Design the piece that takes torque from a strain wave gear's flexible cup to a robot arm. Measure z from the gear's fixed seat, toward the arm.

- Cup: boss face at z 21.8, boss 40 across with a 20 bore, eight M6 on a 30 circle from 22.5°. The cup is 63 across, and its thin floor flexes outside the boss.
- Lip seal for a 70 mm shaft, between z 14 and 22, its lip near z 17. From z 0 to 14 the fixed housing's bore is only 67.
- Crossed roller inner ring: bore 60, from z 28 to 41. The arm must press on this ring.
- Arm: eight M6 on a 46 circle from 0°, 5 mm dowel at 22.5°.
- A 20 mm plug, pressed through the middle, centres cup and arm.

Peak torque is 137 N m, speed 375°/s. Grease must not pass the seal. One per robot, 500 robots a year.

The seal's lip runs at the height of the cup, so the flange gets a skirt, 70 outside and 65 inside, that hangs over the cup with about 1 mm to spare. Seal track, bearing seat and bore are coaxial, so turning suits it. The track is then plunge-ground, as the fine spiral that turning leaves can carry grease under the lip. C45 gives a harder track than aluminium, and strong short threads.

The 60 mm seat ends at z 40.7, 0.3 short of the inner ring, so the arm clamps the ring itself. A 1 mm recess outside the boss leaves the cup's floor free to flex.

All threads are blind, which keeps grease in; the pressed plug closes the bore. The two screw circles are turned 22.5° apart, leaving 4.8 mm of metal between neighbouring threads. At 15 N m, which takes class 12.9, the cup's eight screws hold about 8 × 12.5 kN × 0.15 × 0.015 m = 225 N m by friction, against 137.

CAD program (build123d, mm):

```python
"""J1 output flange."""

import math
from collections import namedtuple
from types import SimpleNamespace
from build123d import *

UP, DOWN, FRONT, REAR, RIGHT, LEFT = (0, 0, 1), (0, 0, -1), (0, 1, 0), (0, -1, 0), (1, 0, 0), (-1, 0, 0)
PITCH = {3: 0.5, 4: 0.7, 5: 0.8, 6: 1, 8: 1.25, 10: 1.5, 16: 2}  # ISO metric coarse
FIT = 0.04
LEAD_IN = 0.5
Holes = namedtuple("Holes", "kind d depth at way")


def circle_of(pcd, count, z, start=0, centre=(0, 0)):
    turns = [math.radians(start + 360 * k / count) for k in range(count)]
    return [(centre[0] + pcd / 2 * math.cos(t), centre[1] + pcd / 2 * math.sin(t), z) for t in turns]


def drilled_depth(holes):
    """How deep the full diameter of the drill goes."""
    return holes.depth + {"blind": 2 * PITCH.get(holes.d, 0), "ream": 1}.get(holes.kind, 0)


INNER_LENGTH = 525
TRAY_LEVEL = 258
BEARING_AT = 28
BEARING_WIDTH = 13
SEAL_AT = 14
OUTPUT_FACE, NIP = BEARING_AT + BEARING_WIDTH, 0.3
SEAT_END = OUTPUT_FACE - NIP  # the seat ends short of the narrowest bearing (13 - 0.12), so that the arm presses on its inner ring alone
CUP_ROOM = 1
RING_SUNK = 3
J1 = SimpleNamespace(
    size=25, ratio=80, rated=63, peak=137, speed=375,
    spline_d=85, spline_w=10, spline_pcd=75, screw=4, spline_screw_l=16, pitch_d=63.5, cup=21.8,
    boss_d=40, boss_bore=20, boss_pcd=30, boss_thick=5.3, cup_screw=6, cup_screw_l=20,
    bearing=(60, 90), seal=(70, 80), cup_room=67, barrel_d=106, clamp_pcd=98, clamp_d=108, clamp_t=9, clamp_screw_l=14,
    mount=-RING_SUNK, flange_d=134, flange_t=17, mount_pcd=120, mount_dowel_at=60, spigot_d=106, spigot_play=0.16, foot=-21,
    adapter_t=14, adapter_pcd=96, adapter_screw_l=20, hub_d=22, oldham_d=36,
    arm_pcd=46, arm_screw=6, arm_screw_l=35, dowel=5)
J2 = SimpleNamespace(
    size=20, ratio=50, rated=25, peak=56, speed=600,
    spline_d=70, spline_w=7.5, spline_pcd=62, screw=3, spline_screw_l=12, pitch_d=50.8, cup=21.3,
    boss_d=32, boss_bore=16, boss_pcd=24, boss_thick=4.3, cup_screw=5, cup_screw_l=16,
    bearing=(50, 80), seal=(58, 72), cup_room=54, barrel_d=96, clamp_pcd=88, clamp_d=97, clamp_t=8, clamp_screw_l=12,
    mount=7, flange_d=106, flange_t=15, mount_pcd=96, mount_dowel_at=22.5, spigot_d=86, spigot_play=FIT, foot=-18,
    adapter_t=12, adapter_pcd=78, adapter_screw_l=20, hub_d=18, oldham_d=30,
    arm_pcd=38, arm_screw=5, arm_screw_l=30, dowel=4)
SIDE_SOCKETS, FRONT_SOCKETS = ((RIGHT, DOWN), (LEFT, DOWN), (LEFT, REAR)), ((FRONT, RIGHT), (FRONT, LEFT))
MOTOR_750 = SimpleNamespace(side=80, corner=104, pilot=70, pcd=90, screw=5, flange=8, shaft=19, end=14, reach=35, key=(5, 2.3, 14), case=88, brake=0, sockets=FRONT_SOCKETS)
MOTOR_400 = SimpleNamespace(side=60, corner=80, pilot=50, pcd=70, screw=4, flange=6, shaft=14, end=11, reach=30, key=(4, 1.8, 14), case=75, brake=0, sockets=SIDE_SOCKETS)
J1.motor, J2.motor = MOTOR_750, MOTOR_400
BASE_HEIGHT = 166
RING_SEAT = BASE_HEIGHT - RING_SUNK
TRAY_PAD = 1
J2_SEAT = J2.mount - TRAY_PAD


class Drilled(BasePartObject):
    """A set of holes, cut from the part that is being built; mouth is a chamfer on their edges."""

    def __init__(self, holes, mouth=0):
        down = lambda d, depth, top=0.0: Solid.make_cylinder(d / 2, depth + top, Plane((0, 0, -depth)))
        hole = down(holes.d, holes.depth + (1 if holes.kind in ("drill", "tap", "bore") else 0), LEAD_IN)
        mouth = LEAD_IN if holes.kind in ("bore", "seat") else mouth
        if mouth:
            hole = hole.fuse(cone((0, 0), holes.d / 2, holes.d / 2 + mouth + LEAD_IN, -mouth, LEAD_IN))
        if holes.kind in ("blind", "ream"):
            hole = hole.fuse(down(holes.d - PITCH[holes.d] if holes.kind == "blind" else holes.d - 0.2, drilled_depth(holes)))
        super().__init__(Part([Plane(p, z_dir=holes.way).location * hole for p in holes.at]), mode=Mode.SUBTRACT)


def lathe_section(points):
    """The half section of a round piece from its corners (radius, z)."""
    return Face(Wire.make_polygon([(r, 0, z) for r, z in points]))


def steps(*rows, edge=LEAD_IN, inside=False):
    """The outline of stepped diameters, rows (d, from, to) with z rising; the corners that stand out get a chamfer."""
    way, points = (1 if inside else -1), []
    for k, (d, low, high) in enumerate(rows):
        for z, other, along in ((low, rows[k - 1] if k else None, 1), (high, rows[k + 1] if k + 1 < len(rows) else None, -1)):
            proud = other is None or way * (other[0] - d) > 2 * edge
            points += [(d / 2 + way * edge, z), (d / 2, z + along * edge)][::along] if proud and edge else [(d / 2, z)]
    return points


def turned(outside, inside=None):
    return lathe_section(outside + (inside[::-1] if inside else [(0, outside[-1][1]), (0, outside[0][1])]))


def cone(at, r_low, r_high, low, high):
    return Solid.make_cone(r_low, r_high, high - low, Plane((at[0], at[1], low)))


def output_outline(j):
    """A skirt for the lip seal hangs over the flexspline's cup, whose boss is screwed to the floor inside it."""
    outside = steps((j.seal[0], SEAL_AT + 1, BEARING_AT), (j.bearing[0], BEARING_AT, SEAT_END))
    return outside, steps((skirt_bore(j), SEAL_AT + 1, j.cup), (j.boss_bore, j.cup, SEAT_END), inside=True)


def skirt_bore(j):
    return j.seal[0] - 5


def output_holes(j):
    """All are blind, so no grease gets past the seal."""
    return [Holes("blind", j.cup_screw, 2.2 * j.cup_screw, circle_of(j.boss_pcd, 8, j.cup, 22.5), DOWN),
            Holes("blind", j.arm_screw, 12.5, circle_of(j.arm_pcd, 8, SEAT_END), UP),
            Holes("ream", j.dowel, 6, circle_of(j.arm_pcd, 1, SEAT_END, 22.5), UP)]


def make_round(outline, holes=()):
    with BuildPart() as piece:
        revolve(turned(*outline), Axis.Z)
        for each in holes:
            Drilled(each)
    return piece.part


FLIP = Rot(0, 180, 0)
OUTER = Pos(0, INNER_LENGTH, TRAY_LEVEL)
J1.place, J2.place = Pos(0, 0, RING_SEAT - J1.mount), OUTER * Pos(0, 0, J2_SEAT) * FLIP
for j in (J1, J2):
    j.motor_place = j.place * Pos(0, 0, j.foot - j.adapter_t)
j = J1

with BuildPart() as flange:
    add(make_round(output_outline(j), output_holes(j)))
    with BuildSketch(Plane.XY.offset(j.cup)):  # room for the cup's floor to flex
        Circle(skirt_bore(j) / 2)
        Circle(j.boss_d / 2, mode=Mode.SUBTRACT)
    extrude(amount=CUP_ROOM, mode=Mode.SUBTRACT)

result = flange.part
```
